Design the conductor that takes about 10 kA, in pulses at 12 V, from a welding cable to a flexible copper shunt. It sits in a frame 45 mm wide inside its insulation. Datum: the terminal bolt's axis, on the frame's mid-plane; x forward, y up.
- Terminal: an M12 bolt in a 16 mm insulating sleeve. The cable's tongue is 12 mm thick, centred on the mid-plane; this piece bears on its right side (+z), seen from the rear, the other pole on its left.
- Frame bolts, in 12 mm insulating bushes: (−89, 127), (−21, 127), (0, 70). Insulating spacers on them fill the width that this piece and the other pole leave free.
- Shunt: 30 mm wide, pressed flat against a downward face at y = 115, from x = −72 to −36. Four M6 screws at x = −65 and −46, 8 mm either side of the mid-plane. Behind x = −99 it curls up at 39.5 mm radius, and the stroke moves that point some 7 mm forward, or 14 mm with worn caps.
- The other pole fills the frame from x = 26. Behind that it stays on its own side, at least 6 mm off the mid-plane, and reaches up to y = 98.

Build 150 a year.

Copper is chosen for the current. At 150 a year the outline is plasma cut from plate and then milled, with no die to pay for.

The piece is an L. Its upper bar is 24 mm high and 36 mm thick, which gives the shunt's 30 mm a full face and the M6 threads 13 mm of depth. From its front end a strap 32 mm wide runs down to the terminal. The strap is milled to 12 mm, from 6 to 18 mm off the mid-plane, so its inner face meets the cable's tongue. It carries 10,000 A / 384 mm² = 26 A/mm² in a pulse, and 42 A/mm² beside the frame bolt's hole.

The strap stops 10 mm short of the other pole. Holes of 12.3 mm clear the frame bolts' bushes, and one of 16.25 mm clears the terminal's sleeve. The bar's rear corners are rounded to 8 mm, so that the curling foils meet no sharp edge.

The part in build123d (millimetres):

```python
"""Shunt adapter. The brief's datum, the terminal bolt's axis, is at x = 169, y = -278 here."""

import math
from build123d import *

PITCH = {2: 0.4, 3: 0.5, 4: 0.7, 5: 0.8, 6: 1, 8: 1.25, 10: 1.5, 12: 1.75}  # ISO coarse threads
LUG_X, BAR_Y = 169, -151
ADAPTER_BOLTS = [(80, BAR_Y), (148, BAR_Y), (LUG_X, -208)]
SHUNT_FOOT_SCREWS = [(x, z) for x in (104, 123) for z in (-8, 8)]
SHUNT_TAP = 13
ARM_T, LUG_W, LUG_T, STUD_Y, BAR_W, BAR_REAR = 36, 32, 12, -278, 24, 68
BAR_FOOT = BAR_Y - BAR_W / 2
LUG_END = [(LUG_X + LUG_W / 2, STUD_Y - LUG_W / 2, LUG_W / 2), (LUG_X - LUG_W / 2, STUD_Y - LUG_W / 2, LUG_W / 2)]
ADAPTER_OUTLINE = [(BAR_REAR, BAR_FOOT, 8), (BAR_REAR, BAR_FOOT + BAR_W, 8), (LUG_X + LUG_W / 2, BAR_FOOT + BAR_W, 8), *LUG_END,
                   (LUG_X - LUG_W / 2, BAR_FOOT, 8)]
ADAPTER_STEP = BAR_FOOT - 8
BUSH_CLEAR = 12.3
STUD_HOLE = 16.25
DOWN = (Align.CENTER, Align.CENTER, Align.MAX)


def outline(corners):
    """A face from corners (x, y, radius)."""
    points, arcs = [Vector(x, y) for x, y, _ in corners], []
    for k, (here, corner) in enumerate(zip(points, corners)):
        back, ahead = (points[k - 1] - here).normalized(), (points[(k + 1) % len(points)] - here).normalized()
        half, radius = math.radians(back.get_angle(ahead)) / 2, corner[2]
        reach, crest = radius / math.tan(half), radius / math.sin(half) - radius
        arcs.append((here + back * reach, here + (back + ahead).normalized() * crest, here + ahead * reach))
    edges = []
    for arc, following in zip(arcs, arcs[1:] + arcs[:1]):
        if (arc[2] - arc[0]).length > 1e-6:
            edges.append(Edge.make_three_point_arc(*arc))
        if (following[0] - arc[2]).length > 1e-6:
            edges.append(Edge.make_line(arc[2], following[0]))
    face = Face(Wire(edges))
    return face if face.normal_at().Z > 0 else -face


def facing(point, normal):
    """A place on a face that looks along normal."""
    return Plane(origin=point, z_dir=normal).location


def drilled(d, depth):
    Cylinder(d / 2, depth, align=DOWN, mode=Mode.SUBTRACT)


def core_depth(d, depth, pitch=None):
    return depth + 3 * (pitch or PITCH[d])


def core_d(d, pitch=None):
    return round(d - (pitch or PITCH[d]), 1)


def tapped(d, depth, pitch=None):
    drilled(d, depth)
    drilled(core_d(d, pitch), core_depth(d, depth, pitch))


with BuildPart() as adapter:
    extrude(outline(ADAPTER_OUTLINE), amount=ARM_T / 2, both=True)
    with Locations((LUG_X, ADAPTER_STEP, ARM_T / 2 - LUG_T)):  # thins the strap to 12 mm, on the +z side of the cable's tongue
        Box(2 * LUG_W, -STUD_Y, ARM_T, align=(Align.CENTER, Align.MAX, Align.MAX), mode=Mode.SUBTRACT)
    for d, places in ((BUSH_CLEAR, ADAPTER_BOLTS), (STUD_HOLE, [(LUG_X, STUD_Y)])):
        with Locations(*[(x, y, ARM_T / 2) for x, y in places]):
            drilled(d, ARM_T)
    with Locations(*[facing((x, BAR_FOOT, z), (0, -1, 0)) for x, z in SHUNT_FOOT_SCREWS]):
        tapped(6, SHUNT_TAP)

result = adapter.part
```
